The starboard wing of our small aircraft is foam and plugs onto the pod by hand, without tools. Design the wing's hard end.

x runs aft from the nose, y outboard, z up from the chord plane; the joint face is y = 45. The wing is 18 mm thick here, notched back to y = 47 from x = 161 to 253. A 6 mm spar passes at x = 193, z = 3. The pod has 4.4 mm holes at x = 173, z = 3 and x = 243, z = 5, and a catch: a rib with its forward face at x = 204.1, ending at y = 25. Ahead of the rib is a window 3.5 mm wide and 9 mm high, and a finger can reach its inner end. Two plugs are glued in at z = 3: 10.2 x 5.2 mm at x = 218.5, and 12.7 x 5.1 mm at x = 232.

A rotor's 5.4 N at x = 95 twists the wing about the spar. Allow 10 N outward. 300 a year, down to -60 C.

The spar takes the bending, so this part handles twist, pull-off and the plugs. Sintered PA12 puts pegs, latch and glue flanges in one piece without a tool.

A 2 mm rib fills the notch. From it, 1 mm flanges lap both skins of the wing, up to 14 mm outboard, so the glue works in shear over a wide area. The windows are 0.1 mm larger than the plugs, which leaves 0.05 mm a side for glue. Sintering can miss by 0.2 mm, so file a tight window until its plug slides in. Run a 6.2 mm drill through the spar hole too, or it may grip the 6 mm spar.

The twist is 5.4 x 98 = 529 N mm. The wing turns about the spar, so with equal play the rear peg, 50 mm from it, meets its hole first and takes 529 / 50 = 10.6 N. If sintering leaves the front peg less play, that one, 20 mm from the spar, takes up to 529 / 20 = 26.5 N. Acting halfway along the peg, this bends it with 26.5 x 4 / 6.3 = 17 N/mm², and sintered PA12 breaks above 40. The pegs are 8 mm long with tapered ends, to find their holes.

The latch is an arm 1.5 mm thick and 20.4 mm long, with a barb that hooks 1.4 mm behind the rib. Passing it strains the arm by 1.5 x 1.5 x 1.4 / 20.4² = 0.8 percent, which nylon stands many times. The barb runs on past the rib, for the finger. I build the part with the arm lying in the layers, so that bending doesn't pull them apart.

The part in CadQuery (millimetres):

```python
"""Root block right."""

import math
import cadquery as cq

SKIN = 1.2  # the flanges are 0.2 thinner than this
GLUE = 0.1  # added to a plug's width and height, half on each side
WING_ROOT = 45
WING_LE = 132
WING_TE = 322
LE_SWEEP = 5
TE_SWEEP = 8.25
WING_THICKNESS, WING_CAMBER = 0.095, 0.025
TE_THICKNESS = 3
SPAR_X = 193
SPAR_Z = 3
SPAR_SEAT = 6.2
ROOT_BLOCK = [(161, 45), (161, 48), (166, 53), (202, 55), (208, 61), (240, 59), (253, 48), (253, 45)]
RIB_T = 2
PEGS, PEG_D, PEG_LENGTH = ((173, SPAR_Z), (243, SPAR_Z + 2)), 4, 8  # the rear peg stands high, so a wing fits its own side only
LATCH_X, LATCH_T, LATCH_W, BARB, LATCH_PLAY = 204, 1.5, 8.4, 1.4, 0.4
CATCH_DEPTH = 20
BARB_LENGTH = 5.5
PLUG_X = 232
PLUG_PITCH = 2.54
PLUG_ROWS = 5
MOTOR_PLUG_X = 218.5
XT30 = (10.2, 5.2, 10, 6, 6.5)


def cos(degrees):
    return math.cos(math.radians(degrees))


def tan(degrees):
    return math.tan(math.radians(degrees))


def skin_height(s, chord, thickness, camber, side):
    """Height of the upper (1) or lower (-1) skin of a four-digit aerofoil at the share s of its chord."""
    half = 5 * thickness * chord * (0.2969 * s**0.5 - 0.126 * s - 0.3516 * s**2 + 0.2843 * s**3 - 0.1036 * s**4) + s * TE_THICKNESS / 2
    return camber * chord * (1 - ((s - 0.4) / (0.4 if s < 0.4 else 0.6)) ** 2) + side * half


def aerofoil(y, nose, tail, thickness, camber=0, grow=0):
    shares = [(1 - cos(13 * k)) / (1 - cos(13 * 12)) for k in range(-12, 13)]
    points = [
        cq.Vector(nose + s * (tail - nose), y, skin_height(s, tail - nose, thickness, camber, 1 if k > 12 else -1))
        for k, s in enumerate(shares)
    ]
    ways = [(points[min(k + 1, 24)] - points[max(k - 1, 0)]).normalized() for k in range(25)]
    points = [p + cq.Vector(-way.z, 0, way.x) * grow for p, way in zip(points, ways)]
    return cq.Wire.assembleEdges([
        cq.Edge.makeSpline(points, parameters=list(range(25))),
        cq.Edge.makeLine(points[-1], points[0]),
    ])


def wing_edges(y):
    return WING_LE + y * tan(LE_SWEEP), WING_TE - y * tan(TE_SWEEP)


def wing_section(y, grow=0):
    nose, tail = wing_edges(y)
    return aerofoil(y, nose, tail, WING_THICKNESS, WING_CAMBER, grow)


def wing_form(inner, outer, grow=0):
    return cq.Workplane(obj=cq.Solid.makeLoft([wing_section(inner, grow), wing_section(outer, grow)], True))


def make_root_block_right():
    catch = WING_ROOT - CATCH_DEPTH - LATCH_PLAY
    block = (
        cq.Workplane("XY")
        .polyline(ROOT_BLOCK)
        .close()
        .extrude(25, both=True)
        .intersect(wing_form(WING_ROOT - 5, WING_ROOT + 25, SKIN - 0.2))
        .cut(wing_form(WING_ROOT + RIB_T, WING_ROOT + 30))
    )

    for x, z in PEGS:
        peg = (
            cq.Workplane("XY", origin=(x, WING_ROOT, z))
            .polyline([(0, 0), (PEG_D / 2, 0), (PEG_D / 2, 1 - PEG_LENGTH), (PEG_D / 2 - 0.6, -PEG_LENGTH), (0, -PEG_LENGTH)])
            .close()
            .revolve(360, (0, 0, 0), (0, 1, 0))
        )
        block = block.union(peg)

    # latch, with a shallow lead-in; a finger frees it at its inner end
    latch = (
        cq.Workplane("XY", origin=(0, 0, SPAR_Z))
        .polyline([
            (LATCH_X, WING_ROOT),
            (LATCH_X, catch),
            (LATCH_X + BARB + 0.1, catch),
            (LATCH_X + BARB + 0.1, catch - 0.8),
            (LATCH_X - 0.4, catch - BARB_LENGTH),
            (LATCH_X - LATCH_T, catch - BARB_LENGTH),
            (LATCH_X - LATCH_T, WING_ROOT),
        ])
        .close()
        .extrude(LATCH_W / 2, both=True)
    )

    windows = (
        cq.Workplane("XZ", origin=(0, WING_ROOT, 0))
        .moveTo(SPAR_X, SPAR_Z)
        .circle(SPAR_SEAT / 2)
        .moveTo(MOTOR_PLUG_X, SPAR_Z)
        .rect(XT30[0] + GLUE, XT30[1] + GLUE)
        .moveTo(PLUG_X, SPAR_Z)
        .rect(PLUG_ROWS * PLUG_PITCH + GLUE, 2 * PLUG_PITCH + GLUE)
        .extrude(-RIB_T)
    )
    return block.union(latch).cut(windows)


result = make_root_block_right()
```
